- Sits between a fly reel's crank and its turning knob: gives the knob a face to run on and keeps line out of the joint.
- Datum: the crank's front face, in bare polished aluminium, with a flat 10.8 mm across.
- The knob's fixed pin, 4.4 mm across, stands on this piece with its end 0.8 mm above the datum. An M2.5 screw from behind the crank draws the pin down.
- The knob is acetal, 10 mm across at its base, with 0.1 mm of play on the pin. Its end runs between 0.8 and 1.2 mm above the datum.
- A 50 N knock at the knob's far end puts about 410 N on the screw.
- Up to 15 mm across; fingers touch it.
- Bright, uncoated metal; wet use.
- 300 a year.

A plain washer would leave the knob's end open, and line could work in under it. This piece is a shallow cup, so the knob's base turns inside a wall.

The cup is 12.2 mm across and 2 mm high, bored to 10.4 mm. That leaves 0.2 mm round the knob, more than its play on the pin, so it does not rub. The wall overlaps the knob by at least 0.8 mm, even with the knob at the outer end of its travel.

The 0.8 mm floor is clamped between pin and crank. Its 2.7 mm hole passes the screw and leaves a ring of 9.5 mm² under the pin: 410 N there is 43 MPa on average.

Nickel silver polishes bright without a coating and gives acetal a smooth face to run on. In the wet it can make the crank's bare aluminium corrode, so the seat gets a film of grease, kept off the screw's thread. The cup is bored and parted from bar, faced on its seat and polished. Its upper outer edge is rounded to 0.7 mm for the fingers. The cup overhangs the crank's flat by 0.7 mm all round, so fingers can reach the lower one too: left sharp it could cut them, so it has a 0.2 mm chamfer.

The part in CadQuery (millimetres):

```python
"""Knob collar."""

import cadquery as cq

M2_5_HOLE = 2.7
EDGE = 0.2  # the lower outer edge overhangs the crank's flat, where fingers reach it
CUP_D, CUP_H, CUP_R, CUP_BORE, CUP_FLOOR = 12.2, 2, 0.7, 10.4, 0.8

cup = (
    cq.Workplane("XY")
    .circle(CUP_D / 2)
    .extrude(CUP_H)
    .faces(">Z")
    .edges()
    .fillet(CUP_R)
    .faces("<Z")
    .edges()
    .chamfer(EDGE)
    .faces(">Z")
    .workplane()
    .cboreHole(M2_5_HOLE, CUP_BORE, CUP_H - CUP_FLOOR)
)

result = cup
```
